- Job: one of two contacts in the nose of a driverless truck. It drives up to a charging station, whose sprung contacts press and wipe on the plate.
- Current: 60 A at 24 V, for hours at a time.
- Datum: the plate's centre.
- It lies in a plastic block, in a pocket of 148.6 x 38.6 mm, 12 deep, with corners of 6.3 radius.
- Screws come from behind at 60 to each side: M6 x 16 with a 1.6 mm washer, through 8 mm of plastic.
- The cable's M6 ring lug is screwed on from behind at 28 to the left, through a slot.
- The station must touch the plate before the plastic, and nothing on the front may catch its contacts.
- Indoors; several dockings a day; 600 a year.

The contacts wipe across the front, so that face must be unbroken, and every fixing comes from behind.

I mill the plate from brass flat bar. C360 conducts 60 A with ease in this section, does not rust, and taps cleanly. At 148 x 38 mm with 6 mm corners, it has 0.3 mm of play all round in its pocket. The plate is 15 mm thick, so it stands 3 mm proud of the block and the station meets brass first. With a square front rim that would be a sharp 3 mm step, on which a wiping contact can catch. So the rim is rounded to a 3 mm radius all the way round, which starts level with the block's face and leaves 142 x 32 mm of flat brass.

The thickness also leaves room for blind threads. Three M6 holes are tapped 10 mm deep, at 60 to each side and at 28 to the left for the cable lug. The fixing screws enter 16 − 1.6 − 8 = 6.4 mm, so they clamp before they bottom. The tap drill goes 12 mm deep and leaves 3 mm of solid brass under the contact face. The lug bears directly on the plate, with no joint in between.

CAD program (FreeCAD, mm):

```python
"""Charging plate, drawn with its contact face up; the origin is the centre of its back face."""

import FreeCAD as App
import Part
from FreeCAD import Vector

UP = Vector(0, 0, 1)
PITCH = {3: 0.5, 4: 0.7, 5: 0.8, 6: 1, 8: 1.25, 10: 1.5, 12: 1.5, 16: 1.5, 18: 1, 20: 1.5, 22: 1.5, 24: 2}
CONTACT_W = 148
CONTACT_H = 38
CONTACT_T = 15
CONTACT_SCREW_X = 60
CONTACT_LUG_X = -28


def tapped_hole(d, depth, mouth, way):
    """A blind thread with its tap drill two pitches deeper."""
    thread = Part.makeCylinder(d / 2, depth, mouth, way)
    drill = Part.makeCylinder((d - PITCH[d]) / 2, depth + 2 * PITCH[d], mouth, way)
    return thread.fuse(drill)


CONTACT_R = 6
CONTACT_RIM_R = 3  # as much as the plate stands proud of its block
CONTACT_HOLES, CONTACT_THREAD = (-CONTACT_SCREW_X, CONTACT_LUG_X, CONTACT_SCREW_X), 10

plate = Part.makeBox(CONTACT_W, CONTACT_H, CONTACT_T, Vector(-CONTACT_W / 2, -CONTACT_H / 2, 0))
corners = [e for e in plate.Edges if e.BoundBox.ZLength > CONTACT_T / 2]
plate = plate.makeFillet(CONTACT_R, corners)
rim = [e for e in plate.Edges if e.CenterOfMass.z > CONTACT_T - 0.01]
plate = plate.makeFillet(CONTACT_RIM_R, rim)  # so that no wiping contact catches
for x in CONTACT_HOLES:
    plate = plate.cut(tapped_hole(6, CONTACT_THREAD, Vector(x, 0, 0), UP))

result = plate.removeSplitter()
Part.show(result)
```
